Needed: a hollow right-angle bend that joins the elbow joint's output to the forearm tube of a robot arm. Datum: the point where joint axis and forearm axis cross.

- Joint side, mouth 70 mm from the datum: an output hub 90 mm across (g6) enters 14 mm. It has eight M5 radial threads, evenly spaced, 7.5 mm inside the mouth; the forearm's direction lies midway between two of them. Two 5 mm dowels stand 5 mm out of its end, 90° apart on a 40 mm radius, evenly about the side away from the forearm. The neighbouring housing is 116 mm across.
- Forearm side, 70 mm from the datum: a tube 80 mm outside and 70 mm inside slips on. It has six radial holes for M5, 8 mm from its end, at 0, 60, 120, 180, 240 and 290°. Seen from the datum along the forearm, with the joint below, 0° is to the right and 90° is down.
- Six cable cores turn the corner inside, on a gentle curve.
- Peak torque about the joint's axis: 180 N m.
- Indoor, painted, touched by people; 100 a year.

A hollow bend that narrows from 116 to 80 mm cannot be bored from solid, because the room inside is wider than its necks. It is sand-cast in A356 round a bent core, and only the two joints are machined.

The outside is a loft through seven circles. The core swells to 90 mm inside the bend, which gives the cables their curve and thins the wall to about 5 mm. Toward the joints the metal thickens, where screws need it.

The socket is 90 mm across and 14 mm deep in a 116 mm rim, so 13 mm of wall takes the countersunk M5 heads. The rim's outer edge has a 0.5 mm chamfer, because people touch this moving arm and a plain machined edge would be sharp. Two dowel holes in its floor fix the angle. If the dowels carried the whole peak, each would see 180/(2 x 0.04) = 2,250 N, or 90 MPa on 5 x 5 mm.

The spigot is 69.9 mm across and 16 mm long, with a 54 mm bore. That leaves 8 mm for six M5 threads. The one at 290° lets the forearm fit one way only.

The part in build123d (millimetres):

```python
"""Elbow."""

import math
from collections import namedtuple
from types import SimpleNamespace
from build123d import *

X, Y, Z = Vector(1, 0, 0), Vector(0, 1, 0), Vector(0, 0, 1)
PITCH = {2.5: 0.45, 3: 0.5, 4: 0.7, 5: 0.8, 6: 1, 8: 1.25, 10: 1.5}
CLEAR = {2.5: 2.9, 3: 3.4, 4: 4.5, 5: 5.5, 6: 6.6, 8: 9, 10: 11}
SUNK_HEAD = 2.24  # ISO 10642: head over thread diameter
SPIGOT_PLAY = 0.1
DOWEL_PLAY = 0.02
LEAD = 0.5  # lead-in chamfer
HEAD_SUNK = 0.42  # a countersunk head under a round face
PLATE_T = 3
FORE_D = 80
ELBOW_SPIGOT = (70, 16)
ELBOW_SCREW = 8
ELBOW_ANGLES = (0, 60, 120, 180, 240, 290)  # one screw stands out of step, so that the forearm fits one way only
ELBOW_DS = (116, 112, 102, 92, 84.5, 81, 80)  # across the bend, at even angles
ELBOW_THROATS = (12, 12, 12.5, 13.5, 15, 15.5, 16)  # from the bend's centre to each section
ELBOW_ROOM_DS = (70, 86, 90, 82, 74, 67, 54)
Bearing = namedtuple("Bearing", "name bore d width race")
B6800, B6803, B6805 = Bearing("6800", 10, 19, 5, 12.9), Bearing("6803", 17, 26, 5, 19.9), Bearing("6805", 25, 37, 7, 28.8)
LARGE = SimpleNamespace(
    name="Large", d=116, out=-68, top=62, cap=70, branch_d=110, branch=70, blend=4, lid_d=90,
    wall=5, mouth=107.4, branch_room=(94, 66),
    hub_d=90, hub_t=14, ring_n=8, ring_m=5, ring_l=20, ring_z=7.5, ring_position=0.03, hub_m=6, hub_l=20, hub_pcd=52, hub_pilot=32,
    dowel=5, key_r=40, key_angles=(45, 135),  # two dowels carry the torque into the next link, which fits one way only
    gear_flange=107, gear_d=86, gear_seat=-50, gear_flange_t=10, seat_t=12, gear_m=5, gear_l=20, gear_n=8, gear_pcd=96,  # size 25 strain wave gear
    gear_back=-26, spline_d=66, race_d=72, wave=(-42, -30), cup_floor=-50,
    case_d=85, case=(-18, 27), case_m=4, case_l=60, case_pcd=77, stator_d=69, stator_bore=42, stator=(-15, 17), journals=(-16, 18),
    bearing=B6805, rotor_bore=28, shaft_bore=21.5, cup_seal=(24, 32, 4), shield_seal=(25, 32, 4),
    tube_d=20, tube_bore=15, tube_bearing=B6803, saddle_d=34,
    brake_d=69, brake_t=15, brake_m=3, brake_l=20, brake_pcd=61, brake_hex=28, encoder_d=32, posts=(20, 6, 8), cap_l=8,
    board_d=102, board_t=2, core=1.5, loom_r=47, lead_d=5, lead_r=30.5, motor_r=47, flange_bore=70, collar=(5, 7),
    power_core=3, poles={"plus": 4, "minus": 5}, brake_at=(33, 12), encoder_at=(-4, -26.5),
    bus={"tube": [(-38, 18), (-38, -18), (-40, 4), (-40, -4)], "branch": [(27, 33), (12, 23), (22, 19), (29, 22)], "wrist": [(-26, 19), (-26, -19)]},
)
SMALL = SimpleNamespace(
    name="Small", d=80, out=-52, top=44, cap=50, branch_d=76, branch=50, blend=3, lid_d=58,
    wall=4, mouth=73.4, branch_room=(62, 44),
    hub_d=62, hub_t=11, ring_n=6, ring_m=4, ring_l=16, ring_z=6, ring_position=0.025, hub_m=4, hub_l=14, hub_pcd=29, hub_pilot=18,
    dowel=3, key_r=27, key_angles=(60, 120),
    gear_flange=73, gear_d=56, gear_seat=-39, gear_flange_t=6, seat_t=9, gear_m=4, gear_l=14, gear_n=6, gear_pcd=65,  # size 14 strain wave gear
    gear_back=-26, spline_d=38, race_d=42, wave=(-37, -29), cup_floor=-40,
    case_d=55, case=(-21, 10), case_m=3, case_l=45, case_pcd=47.5, stator_d=40, stator_bore=26, stator=(-18, 1), journals=(-19, 3),
    bearing=B6803, rotor_bore=19.5, shaft_bore=13.5, cup_seal=(16, 22, 3), shield_seal=(17, 23, 3),
    tube_d=12, tube_bore=8, tube_bearing=B6800, saddle_d=27,
    brake_d=40, brake_t=12, brake_m=2.5, brake_l=16, brake_pcd=33, brake_hex=19, encoder_d=22, posts=(18, 6, 8), cap_l=8,
    board_d=68, board_t=1.6, core=1.1, loom_r=31, lead_d=4, lead_r=17, motor_r=28, flange_bore=46, collar=(6, 0),
    power_core=1.6, poles={"plus": 2.5, "minus": 3}, brake_at=(20.5, 8), encoder_at=(-3, -22.5),
    bus={"tube": [(-23, 16), (-23, -16), (-28.5, 3.5), (-28.5, -3.5)], "branch": [(15, 25.5), (6, 17.3), (14, 12.5), (19.5, 18.5)]},
)
for size in (LARGE, SMALL):
    size.seat_d = size.bearing.bore - 1  # under wave generator, brake hub and encoder ring
    size.cup_seal_z = size.cup_floor + 1 - size.cup_seal[2]
    size.brake_top = size.case[1] + size.brake_t
    size.board_z = size.case[1] + size.posts[0]
    size.board_top = size.board_z + size.board_t
    size.plate_z = size.board_top + size.posts[1]
    size.tube_top = size.plate_z + PLATE_T
    size.cap_floor = size.tube_top + size.posts[2]
    size.shaft_ends = (size.cup_seal_z - 1, size.board_z - 0.5)
    size.tube_shoulder = size.board_top + 0.5  # under the output encoder's ring
    size.board_bore = size.tube_bearing.d + 1  # the board lifts off over the tube's bearing
    size.crest = size.tube_top + 4.5  # where motor and brake leads cross under the cap
    size.ring_angles, size.bolt_angles = ([360 * (k + half) / size.ring_n for k in range(size.ring_n)] for half in (0.5, 0))
ELBOW_BEND = LARGE.branch - LARGE.hub_t  # from the forearm's plane to the bend's centre
Drilling = namedtuple("Drilling", "at along d depth tap thread pitch sink ream", defaults=(0, 0, 0, 0, 0))


def polar(r, angle, z=0):
    return Vector(r * math.cos(math.radians(angle)), r * math.sin(math.radians(angle)), z)


def facing(at, z=Z, x=None):
    return Location(Plane(Vector(at), x_dir=x, z_dir=z))


def tapped(at, along, m, thread, through=False, fine=None):
    """A threaded hole; a blind one is drilled on under its thread."""
    pitch = fine or PITCH[m]
    return Drilling(Vector(at), along, round(m - pitch, 1), thread + (0 if through else 2.5 * pitch), m, thread, pitch)


def plain(at, along, d, depth, sink=0):
    return Drilling(Vector(at), along, d, depth, sink=sink)


def reamed(at, along, d, depth):
    return Drilling(Vector(at), along, round(d - 0.2, 1), depth + 0.5, thread=depth, ream=d)


def drill(holes):
    """Cuts the holes out of the piece in hand."""
    cutters = []
    for hole in holes:
        r, mouth = hole.d / 2, (hole.tap or hole.ream or hole.d) / 2
        side = [(hole.sink / 2, -1), (hole.sink / 2, 0), (mouth, hole.sink / 2 - mouth)] if hole.sink else [(mouth, -0.5)]
        if hole.thread:
            side += [(mouth, hole.thread), (r, hole.thread)]
        if hole.depth > hole.thread:
            side += [(r, hole.depth)]
        section = Wire.make_polygon([(u, 0, v) for u, v in [(0, side[0][1]), *side, (0, hole.depth + 0.6 * r)]])
        cutters.append(Solid.revolve(Face(section), 360, Axis.Z).moved(facing(hole.at, hole.along)))
    add(cutters, mode=Mode.SUBTRACT)


def broken(profile):
    """A turned profile of (diameter, z) or (diameter, z, chamfer) as plain corners (radius, z)."""
    corners, out = [Vector(p[0] / 2, p[1]) for p in profile], []
    for k, (corner, given) in enumerate(zip(corners, profile)):
        neighbours = (corners[k - 1], corners[(k + 1) % len(corners)])
        out += [corner + (n - corner).normalized() * given[2] for n in neighbours] if len(given) > 2 else [corner]
    return [(p.X, p.Y) for p in out]


def half_section(profile):
    with BuildSketch(Plane.XZ) as section:
        Polygon(*broken(profile), align=None)
    return section.sketch


def turned(profile, holes=()):
    with BuildPart() as piece:
        revolve(half_section(profile), Axis.Z)
        if holes:
            drill(holes)
    return piece.part


def rod(at, along, d, length, mode=Mode.ADD):
    with Locations(facing(at, along)):
        Cylinder(d / 2, length, align=(Align.CENTER, Align.CENTER, Align.MIN), mode=mode)


def ring_holes(s, mouth, outside):
    """Countersunk screws round a socket of that outside diameter, whose mouth faces +z of `mouth`."""
    plane = Plane(mouth)
    ways = [plane.x_dir.rotate(Axis((0, 0, 0), plane.z_dir), a) for a in s.ring_angles]
    return [plain(plane.origin - plane.z_dir * s.ring_z + way * outside / 2, -way, CLEAR[s.ring_m], (outside - s.hub_d) / 2 + 1,
                  round(SUNK_HEAD * s.ring_m + 2 * HEAD_SUNK, 1)) for way in ways]


def key_holes(s, mouth, male=False):
    """For the two dowels that are pressed into a hub or flange, and slip into the floor of the socket that it stands on."""
    plane = Plane(mouth)
    way, d, depth = (plane.z_dir, s.dowel, s.dowel) if male else (-plane.z_dir, s.dowel + DOWEL_PLAY, s.dowel + 1)
    return [reamed(plane.from_local_coords(polar(s.key_r, a, -s.hub_t)), way, d, depth) for a in s.key_angles]


def socket_profile(s):
    """The room for an output hub, mouth at z = 0."""
    return [(0, -s.hub_t), (s.hub_d, -s.hub_t), (s.hub_d, -LEAD), (s.hub_d + 2 * LEAD, 0), (0, 0)]


ELBOW_MOUTH = facing((0, 0, -LARGE.branch), -Z, X)
ELBOW_RING, ELBOW_KEYS = ring_holes(LARGE, ELBOW_MOUTH, LARGE.d), key_holes(LARGE, ELBOW_MOUTH)
ELBOW_HOLES = ELBOW_RING + [
    tapped(Y * (LARGE.branch + ELBOW_SCREW) + way * ELBOW_SPIGOT[0] / 2, -way, 5, (ELBOW_SPIGOT[0] - ELBOW_ROOM_DS[-1]) / 2 + 0.5, True)
    for way in (X.rotate(Axis.Y, a) for a in ELBOW_ANGLES)]


def elbow_bend(diameters):
    """A loft round the bend, through circles about the middle of the outer sections."""
    centre = Vector(0, LARGE.branch, -ELBOW_BEND)
    with BuildPart() as bend:
        for k, (throat, outer, d) in enumerate(zip(ELBOW_THROATS, ELBOW_DS, diameters)):
            angle = -90 * k / (len(diameters) - 1)
            with BuildSketch(Plane(centre - Y.rotate(Axis.X, angle) * (throat + outer / 2), x_dir=Y.rotate(Axis.X, angle), z_dir=Z.rotate(Axis.X, angle))):
                Circle(d / 2)
        loft()
    return bend.part


def elbow_outside(stock=0):
    with BuildPart() as body:
        add(elbow_bend(ELBOW_DS))
        rod((0, 0, -ELBOW_BEND), -Z, LARGE.d, LARGE.hub_t + stock)
        rod((0, LARGE.branch, 0), Y, FORE_D if stock else ELBOW_SPIGOT[0] - SPIGOT_PLAY, ELBOW_SPIGOT[1] + stock)
    return body.part


def elbow_room(stock=2, past=1):
    with BuildPart() as core:
        add(elbow_bend(ELBOW_ROOM_DS))
        neck, socket, floor, end = ELBOW_ROOM_DS[0], LARGE.hub_d - 2 * stock, -ELBOW_BEND - stock, -LARGE.branch - past
        revolve(half_section([(0, -ELBOW_BEND), (neck, -ELBOW_BEND), (neck, floor), (socket, floor, 2), (socket, end), (0, end)]), Axis.Z)
        rod((0, LARGE.branch, 0), Y, ELBOW_ROOM_DS[-1], ELBOW_SPIGOT[1] + past)
    return core.part


with BuildPart() as piece:
    add(elbow_outside())
    chamfer(piece.faces().sort_by(Axis.Y)[-1].outer_wire().edges(), LEAD)
    chamfer(piece.faces().sort_by(Axis.Z)[0].outer_wire().edges(), LEAD)  # the socket's rim, which people touch
    add(elbow_room(), mode=Mode.SUBTRACT)
    add(turned(socket_profile(LARGE)).moved(ELBOW_MOUTH), mode=Mode.SUBTRACT)
    drill(ELBOW_HOLES + ELBOW_KEYS)

result = piece.part
```
